Job: carry one motor of a six-rotor aircraft and bring its leads to the hub. Datum: the root's middle, x along the arm, z towards the motor.

- Root: seats 20 mm apart clamp it from above and below. A block 38 × 6 × 17.9 mm stands inside. M3 screws at ±15 mm and 3 mm pins at ±7.5 mm cross it, tilted 4° from z because the arm rises outward. Electronics begin at x = -84 mm.
- Motor: axis at x = 327 mm. Its disc lies on top and is held by M2.5 cap screws from inside, at -16 and +10 mm along x and ±6.5 mm across. M4 heads, 7 mm wide, may hang below the disc at ±10.6 mm both ways. The shaft's end needs a 5 mm hole.
- Three 4 mm leads must run inside; rain must drain before the root.
- Loads: 30 N thrust; 100 N up or down at the outer end.
- 3,000 a year.

The 20 mm seats and the 17.9 mm block call for a square tube with 1 mm walls, a stock 6063-T6 size. I saw it to 370 mm, from x = -24 to 346. At the outer screw holes, 100 N at the end gives 100 × 331 / 397 = 83 MPa, half the yield.

The root holes are drilled in a sloping jig: 3.4 mm for screws, 3 mm for pins. At the tip, 2.9 mm holes in the top wall take the disc's screws, and 4.9 mm holes below pass their 4.5 mm heads. Round-bottomed pockets, 8 mm wide and 11 mm deep, cut the upper corners for the M4 heads.

The leads enter a 12 mm square window 47 mm inboard of the motor, where the moment is small. Water runs down towards the root, so a 15 × 3.5 mm slot crosses the floor 48 mm further in. The tube is anodised.

The part in build123d (millimetres):

```python
"""Arm. Along +x, from the root's middle."""

from math import cos, radians, sin
from build123d import *

DIHEDRAL = 4
M3_CLEAR = 3.4
BOLT_ROW_PITCH = 30
BOLT_PITCH = 15.5
ROOT_PIN = (3, 35, 0.6)  # diameter, length, wall
ROOT_PIN_PITCH = 15
TUBE = 20
TUBE_WALL = 1
ARM_L = 370
ARM_TAIL = 24  # inboard of the root's middle
ARM_NOSE = 19  # outboard of the motor axis
WIRE_WINDOW = 12
WIRE_WINDOW_R = 2
WIRE_WINDOW_SETBACK = 47
HEAD_POCKET_D = 8  # in the tube's upper corners, round the M4 heads of a 30 x 30 motor
HEAD_POCKET_DEPTH = 11
ACCESS_HOLE_D = 4.9  # passes a disc screw and its driver from below
ARM_DRAIN = (15, 3.5)  # across the floor; lets out the rain that the wire window takes in
ARM_DRAIN_SETBACK = 95
SHAFT_HOLE_D = 5
MOTOR_PCD_LARGE = 30  # 30 x 30 M4 motor face, measured across opposite holes
MOTOR_HOLE_ANGLE = 45
DISC_SCREW_SPOTS = ((-16, 0), (10, 0), (0, 6.5), (0, -6.5))
DISC_SCREW_CLEAR = 2.9
TUBE_BORE = TUBE - 2 * TUBE_WALL
ARM_END = ARM_L - ARM_TAIL
MOTOR_X = ARM_END - ARM_NOSE
BOLT_SPOTS = [(x * BOLT_ROW_PITCH / 2, y * BOLT_PITCH) for x in (-1, 1) for y in (-1, 0, 1)]
ARM_SCREW_SPOTS = [spot for spot in BOLT_SPOTS if spot[1] == 0]
PIN_SPOTS = [(x * ROOT_PIN_PITCH / 2, 0) for x in (-1, 1)]
ON_FLOOR = (Align.CENTER, Align.CENTER, Align.MIN)


def turned(x, y, angle):
    """The point (x, y), turned about the origin by an angle in degrees."""
    a = radians(angle)
    return (x * cos(a) - y * sin(a), x * sin(a) + y * cos(a))


def motor_spots(circle):
    return [turned(circle / 2, 0, MOTOR_HOLE_ANGLE + 90 * k) for k in range(4)]


with BuildPart() as arm:
    with BuildSketch(Plane.YZ.offset(-ARM_TAIL)):
        Rectangle(TUBE, TUBE)
        Rectangle(TUBE_BORE, TUBE_BORE, mode=Mode.SUBTRACT)
    extrude(amount=ARM_L)
    tip = Plane(origin=(MOTOR_X, 0, TUBE / 2))
    # Top wall: wire window, holes for the disc screws and room for the motor shaft's end
    with BuildSketch(tip):
        with Locations((-WIRE_WINDOW_SETBACK, 0)):
            RectangleRounded(WIRE_WINDOW, WIRE_WINDOW, WIRE_WINDOW_R)
        with Locations(DISC_SCREW_SPOTS):
            Circle(DISC_SCREW_CLEAR / 2)
        Circle(SHAFT_HOLE_D / 2)
    extrude(amount=-TUBE_WALL, mode=Mode.SUBTRACT)
    # Round-bottomed pockets in the upper corners
    with Locations(tip.offset(HEAD_POCKET_D / 2 - HEAD_POCKET_DEPTH)), Locations(motor_spots(MOTOR_PCD_LARGE)):
        Cylinder(HEAD_POCKET_D / 2, HEAD_POCKET_DEPTH, align=ON_FLOOR, mode=Mode.SUBTRACT)
        Sphere(HEAD_POCKET_D / 2, mode=Mode.SUBTRACT)
    # Bottom wall: access holes and drain
    with BuildSketch(tip.offset(-TUBE)):
        with Locations(DISC_SCREW_SPOTS):
            Circle(ACCESS_HOLE_D / 2)
        with Locations((-ARM_DRAIN_SETBACK, 0)):
            SlotOverall(*ARM_DRAIN, rotation=90)
    extrude(amount=TUBE_WALL, mode=Mode.SUBTRACT)
    # Holes for the root's screws and pins, leaning 4 degrees outward at the top
    with Locations(Rot(0, DIHEDRAL, 0)):
        with Locations(ARM_SCREW_SPOTS):
            Cylinder(M3_CLEAR / 2, 2 * TUBE, mode=Mode.SUBTRACT)
        with Locations(PIN_SPOTS):
            Cylinder(ROOT_PIN[0] / 2, 2 * TUBE, mode=Mode.SUBTRACT)

result = arm.part
```
